An air distributor sits on the back of a rehabilitation glove. This part is the lower half of its housing. Datum: the middle of its underside, Y toward the fingers, Z up; mm.

- Rests on soft cloth 2 thick, and must stay on it when a hose is pulled with 50 N. The cloth ends under the floor: at Y -16 behind, 17 from the middle on the little finger's side, and on the thumb's side along a slant from 17 at Y -16 to 27 at Y 15; past it lies the bare hand.
- The upper half meets it at Z 11, on an egg-shaped outline of 66 x 42 (Y -22 to 20). Its screw bosses, for 2.2 x 9.5 screws, stand at (±11.4, -10.5). The cloth has 4.6 holes there for a driver.
- The distributor, 52 x 8 x 7.6, is centred at Z 11 and must not shift.
- Hoses of 6 leave at Z 11: four forward at X ±7.5 and ±22.5, two backward at X ±4. The rear ones take the pull.
- No sharp edge toward the hand; 60,000 a year.

Glue won't hold reliably on knitted cloth, so the floor is sewn down like a button, at six places with four 1.2 mm holes each. A 50 N pull is then about 2 N a hole.

I mould the part in ABS with 1.8 mm walls. All hoses lie in the seam at Z 11, so every hose way is half a notch and comes out of a plain core without slides. The front notches are 6.2 mm and let the hoses pass. The rear ones are 5.3 mm and pinch the 6 mm hose when the housing closes, which takes pull off the distributor.

Two ribs with 8.3 mm notches cradle the distributor at Z 7.2, and a rib at each end stops it sideways. The screws enter from below through 5 mm wells up to Z 7.6, so no head shows and 3.4 mm of plastic lies under each. The wall draws in toward the cloth in a soft curve and meets the floor at about 140°. This rim hangs past the cloth, over bare skin, by up to 12 mm on the little finger's side and 7 mm on the thumb's, and the rear hose collar ends at the wrist. Left plain, both would be sharp edges toward the hand, so the floor's rim and the collar's lower edge each have a radius of 1 mm. The collar's radius runs up to the seam on both sides. I ask the upper half's designer for the same 1 mm round the end of its collar, or its square corners stand out there by 0.4 mm.

The model, in CadQuery:

```python
"""Manifold base."""

import math
import cadquery as cq

DRAFT = 1.0
NEEDLE_HOLE, STITCH_SPAN = 1.2, 3.2  # all that is sewn on suits one button sewer
BUTTON_HOLES = [(x * STITCH_SPAN / 2, y * STITCH_SPAN / 2) for x in (-1, 1) for y in (-1, 1)]
HOSE = (6.0, 3.5)
HOSE_CLAMP = 5.3  # the manifold grips the hoses at the wrist
MANIFOLD_RIM = [(0, 20), (14, 19.4), (26, 17), (32, 9), (32.5, -2), (27, -13), (15, -20), (0, -22)]  # half of 66 x 42
MANIFOLD_SPLIT = 11.0
MANIFOLD_WALL = 1.8
BASE_ROWS = [(0, 4.0), (2.5, 1.7), (6, 0.4), (MANIFOLD_SPLIT, 0)]  # height, inset from the rim
OUTLETS, INLETS = (-22.5, -7.5, 7.5, 22.5), (-4.0, 4.0)
COLLAR_D, COLLAR_FRONT, COLLAR_REAR = 9.4, (19.6, 21.4, 21.4, 19.6), -23.5
CHAMBER = (52.0, 8.0, 7.6)
MANIFOLD_SCREWS = [(-11.4, -10.5), (11.4, -10.5)]
MANIFOLD_SEAT = 7.6
CHAMBER_RIBS = (-15.0, 15.0)
MANIFOLD_BUTTONS = [(side * x, y) for side in (-1, 1) for x, y in ((4.0, 10.5), (8.5, 0.0), (4.0, -12.0))]  # where its floor is sewn to the cloth
SCREW_CLEAR = 2.5
SCREW_WELL = 5.0
RIB = 1.3
TOWER_D = 7.8
SOFT_EDGE = 1.0  # radius of the edges toward the hand


def post(at, d, tip, root, draft=0.7 * DRAFT):
    """A round boss or core pin, d across at the height tip and drafted toward the height root."""
    grown = d / 2 + abs(root - tip) * math.tan(math.radians(draft))
    return (
        cq.Workplane("XZ")
        .polyline([(0, tip), (d / 2, tip), (grown, root), (0, root)])
        .close()
        .revolve(360, (0, 0, 0), (0, 1, 0))
        .translate((at[0], at[1], 0))
    )


def rib(at, size, tip, root, draft=0.7 * DRAFT):
    """A drafted rib with that size at the height tip."""
    grown = 2 * abs(root - tip) * math.tan(math.radians(draft))
    return (
        cq.Workplane("XY", origin=(at[0], at[1], tip))
        .rect(size[0], size[1])
        .workplane(offset=root - tip)
        .rect(size[0] + grown, size[1] + grown)
        .loft()
    )


def rod(x, d, start, end):
    """A cylinder along Y, at the height of the seam."""
    return cq.Workplane("XZ", origin=(x, start, MANIFOLD_SPLIT)).circle(d / 2).extrude(start - end)


def smooth(half, z=0.0, inset=0.0):
    """A wire that is symmetric about Y, through the points of its right half, drawn in by inset."""
    wide, long = max(x for x, _ in half), (half[0][1] - half[-1][1]) / 2
    right = [(x * (1 - inset / wide), y * (1 - inset / long)) for x, y in half]
    points = right[::-1] + [(-x, y) for x, y in right[1:-1]]
    return cq.Wire.assembleEdges([cq.Edge.makeSpline([cq.Vector(x, y, z) for x, y in points], periodic=True)])


CHAMBER_FLOOR = MANIFOLD_SPLIT - CHAMBER[2] / 2


def manifold_hull(rows, wall=0.0):
    """The lower half of the manifold; with wall, the room in it, which runs past the seam."""
    past = 2.0 if wall else 0.0
    stretch = (MANIFOLD_SPLIT - wall + past) / MANIFOLD_SPLIT
    sections = [smooth(MANIFOLD_RIM, wall + z * stretch, inset * (0.85 if wall else 1) + wall) for z, inset in rows]
    return cq.Workplane(obj=cq.Solid.makeLoft(sections))


def manifold_half(rows):
    """The shell with its hose collars, before bosses and ribs."""
    half = (
        cq.Workplane("XZ", origin=(0, -15, MANIFOLD_SPLIT))
        .slot2D(INLETS[1] - INLETS[0] + COLLAR_D, COLLAR_D)
        .extrude(-COLLAR_REAR - 15)
    )
    for x, end in zip(OUTLETS, COLLAR_FRONT):
        half = half.union(rod(x, COLLAR_D, 12, end))
    half = half.cut(cq.Workplane("XY", origin=(0, 0, MANIFOLD_SPLIT)).box(80, 60, 10, centered=(True, True, False)))
    for x, y, wide in [(x, end + 1.9, COLLAR_D + 1) for x, end in zip(OUTLETS, COLLAR_FRONT)] + [(0, COLLAR_REAR - 1.9, 2 * COLLAR_D + 2)]:  # draft on their ends
        half = half.cut(rib((x, y), (wide, 4), MANIFOLD_SPLIT, MANIFOLD_SPLIT - COLLAR_D))
    half = half.union(manifold_hull(rows)).cut(manifold_hull(rows, MANIFOLD_WALL))
    for x in OUTLETS:
        half = half.cut(rod(x, HOSE[0] + 0.2, 8, 30))
    for x in INLETS:
        half = half.cut(rod(x, HOSE_CLAMP, -30, -12))
    return half


floor = MANIFOLD_WALL - 0.3
base = manifold_half(BASE_ROWS)
rim = base.faces("<Z").edges().vals()
collar = base.faces("<Y").edges().filter(lambda e: e.Center().z < MANIFOLD_SPLIT - 2.5).vals()
base = base.newObject(rim + collar).fillet(SOFT_EDGE)  # the floor's rim, and the rear collar's lower edge up to the seam
for x in CHAMBER_RIBS:  # saddles for the distributor
    base = base.union(rib((x, 0), (RIB, CHAMBER[1] + 3.8), CHAMBER_FLOOR + 2, floor))
    base = base.cut(rib((x, 0), (4, CHAMBER[1] + 0.3), CHAMBER_FLOOR, CHAMBER_FLOOR + 3))
for x in (-1, 1):
    base = base.union(rib((x * (CHAMBER[0] / 2 + 0.9), 0), (RIB, 4), CHAMBER_FLOOR + 2, floor))
for at in MANIFOLD_SCREWS:
    base = base.union(post(at, TOWER_D - 0.4, MANIFOLD_SPLIT, floor))
    base = base.cut(post(at, SCREW_WELL, MANIFOLD_SEAT, -1))
    base = base.cut(post(at, SCREW_CLEAR, MANIFOLD_SPLIT, 0, 0))
needle_holes = (
    cq.Workplane("XY", origin=(0, 0, -0.3))
    .pushPoints([(x + dx, y + dy) for x, y in MANIFOLD_BUTTONS for dx, dy in BUTTON_HOLES])
    .circle(NEEDLE_HOLE / 2)
    .extrude(MANIFOLD_WALL + 1.1)
)
base = base.cut(needle_holes)

result = base
```
